- Joins two frame plates under the hauling point of a 44 kg underwater vehicle, so that both plates share the bending.
- Datum: upper face of the lower plate, on the hauling post's axis.
- The plates are 4 mm thick, with 56 mm between their faces. The hole is 9 mm in the lower plate and 11 mm in the upper.
- A post 24 mm across stands on the upper plate on the same axis, and must be drawn tight against this part through the 11 mm hole.
- Worst pull: 846 N forward and 308 N up, acting 94 mm above the upper plate's top face.
- Sea water all round.
- Quantity: 10 a year.

The pull bends the joint at the upper plate with 846 x 94 = 80 N m. The pillar takes the post's own 24 mm diameter, so the plate is clamped between two equal faces.

It is turned from 6061-T6 bar, 56 mm long. The upper end is tapped M10, 20 mm deep, for a stud that draws the post down. Round that hole the section is 1,316 mm³, which gives 60 MPa against a yield of 240. The lower end is tapped M8, 18.5 mm deep, to suit the 9 mm hole. The two drillings stop short of each other, so solid metal remains between them. Both ends have 0.5 mm chamfers.

The part in build123d (millimetres):

```python
"""Bow pillar."""

from collections import namedtuple
from build123d import *

GAP = 28
BOW_POST_D, BOW_THREAD = 24, 10
LAMP_THREAD = 27
PITCH = {2.5: 0.45, 3: 0.5, 4: 0.7, 5: 0.8, 6: 1, 8: 1.25, 10: 1.5, 16: 2, 20: 2.5, LAMP_THREAD: 1}
Z = Vector(0, 0, 1)


def turned(*profile):
    """The solid that an outline of (radius, z) gives about the z axis."""
    return Solid.revolve(Plane.XZ * Face(Wire.make_polygon(profile)), 360, Axis.Z)


Bore = namedtuple("Bore", "at way d depth kind sink", defaults=("drill", 0))


def drilled_size(bore):
    """Diameter and depth of the drill that starts the hole."""
    if "tap" in bore.kind:
        return round(bore.d - PITCH[bore.d], 2), bore.depth + 3 * PITCH[bore.d]
    return (round(bore.d - 0.2, 1), bore.depth + (0.5 if bore.kind == "ream" else 1)) if "ream" in bore.kind else (bore.d, bore.depth)


def cutters(bores):
    solids = []
    for bore in bores:
        (core, deep), r = drilled_size(bore), bore.d / 2
        mouth = [(bore.sink / 2, -1), (bore.sink / 2, 0), (r, bore.sink / 2 - r)] if bore.sink else [(r, -1)]
        end = [(0, bore.depth)] if bore.kind == "flat" else [(core / 2, bore.depth)] * (core < bore.d) + [(core / 2, deep)] * (deep > bore.depth) + [(0, deep + 0.3 * core)]
        solids.append(Plane(bore.at, z_dir=bore.way) * turned((0, -1), *mouth, (r, bore.depth), *end))
    return solids


Post = namedtuple("Post", "d length thread depth collar head sunk", defaults=(None, 0))  # head: the upper thread and its depth, if they differ; sunk: how far under the top it starts
BOW_PILLAR = Post(BOW_POST_D, 2 * GAP, 8, 18.5, 0, (BOW_THREAD, 20))
BREAK, COLLAR_T = 0.5, 4
post_bores = lambda post: [Bore(Vector(0, 0, 0), Z, post.thread, post.depth, "tap"), Bore(Z * (post.length - post.sunk), -Z, *(post.head or (post.thread, post.depth)), "tap")]


def post_outline(post):
    r, top = post.d / 2, (post.collar or post.d) / 2
    neck = [(r, post.length - COLLAR_T - top + r), (top, post.length - COLLAR_T)] if post.collar else []
    return [(r - BREAK, 0), (r, BREAK), *neck, (top, post.length - BREAK), (top - BREAK, post.length)]


def tapped_post(post, *bores):
    with BuildPart() as part:
        add(turned((0, 0), *post_outline(post), (0, post.length)))
        add(cutters([*post_bores(post), *bores]), mode=Mode.SUBTRACT)
    return part.part


result = tapped_post(BOW_PILLAR)
```
